The ring that the ball must fall through in a small desk game. Players aim at it, so it should stand out against a brown wooden board, and children will lean on it.

Datum: centre of the mortise, on the board's front face; x toward the player.

- Ball: 25 mm across. Good shots come down round x = 27, and the ring should forgive small errors.
- Mounting: a mortise 12.1 mm wide and 8.1 mm high with R2 corners. It runs through the 6 mm board and 12.5 mm into the post behind.
- The ring must sit level and square to the board.
- Load: 50 N downward, at worst on the front edge.
- Dry indoor use.
- 3,000 a year.

Cut from solid wood, a ring has short grain in two places and splits there. This one is 8 mm plywood, whose crossed plies leave no such place.

The bore is 34 mm, which gives the ball 4.5 mm all round. With a 10 mm wall the outside is 54 mm, so the centre falls at x = 27.

The tenon is 12 x 8 mm and 18 mm long, through the board and 12 mm into the post. A load of 50 N on the front edge puts 50 x 54 = 2.7 N m on it, too much to leave to 6 mm of board. A flat shoulder 18 mm wide bears on the board and squares the ring.

A laser cuts the outline and chars the walls black, which makes the ring stand out. Char does not glue well, so tenon and shoulder are then routed to bare wood.

The margin is thin: the ring reaches an estimated 0.6 of its strength at about 35 N on the front edge, so the 50 N case must be tested.

CAD program (FreeCAD, mm):

```python
"""Hoop. The origin is the ring's centre, 27 mm in front of the brief's datum; x toward the player, z up."""

import math

import FreeCAD as App
import Part
from FreeCAD import Vector

HOOP_D = 54
HOOP_BORE = 34
HOOP_T = 8
TAB_W, TAB_L, TAB_R = 12, 18, 2            # the hoop's tenon, through the backboard into the post
SHOULDER_W = 18                            # the hoop's flat against the backboard

# where the shoulder's sides meet the ring
shoulder_x = -math.sqrt((HOOP_D / 2) ** 2 - (SHOULDER_W / 2) ** 2)

z0 = -HOOP_T / 2
back_right = Vector(-HOOP_D / 2, -SHOULDER_W / 2, z0)
ring_right = Vector(shoulder_x, -SHOULDER_W / 2, z0)
ring_front = Vector(HOOP_D / 2, 0, z0)
ring_left = Vector(shoulder_x, SHOULDER_W / 2, z0)
back_left = Vector(-HOOP_D / 2, SHOULDER_W / 2, z0)

outline = Part.Wire([
    Part.LineSegment(back_right, ring_right).toShape(),
    Part.Arc(ring_right, ring_front, ring_left).toShape(),
    Part.LineSegment(ring_left, back_left).toShape(),
    Part.LineSegment(back_left, back_right).toShape(),
])
hoop = Part.Face(outline).extrude(Vector(0, 0, HOOP_T))
hoop = hoop.cut(Part.makeCylinder(HOOP_BORE / 2, HOOP_T, Vector(0, 0, z0)))

tab = Part.makeBox(TAB_L, TAB_W, HOOP_T, Vector(-HOOP_D / 2 - TAB_L, -TAB_W / 2, z0))
long_edges = [e for e in tab.Edges if abs(e.tangentAt(e.FirstParameter).x) > 0.99]
tab = tab.makeFillet(TAB_R, long_edges)

result = hoop.fuse(tab).removeSplitter()
Part.show(result)
```
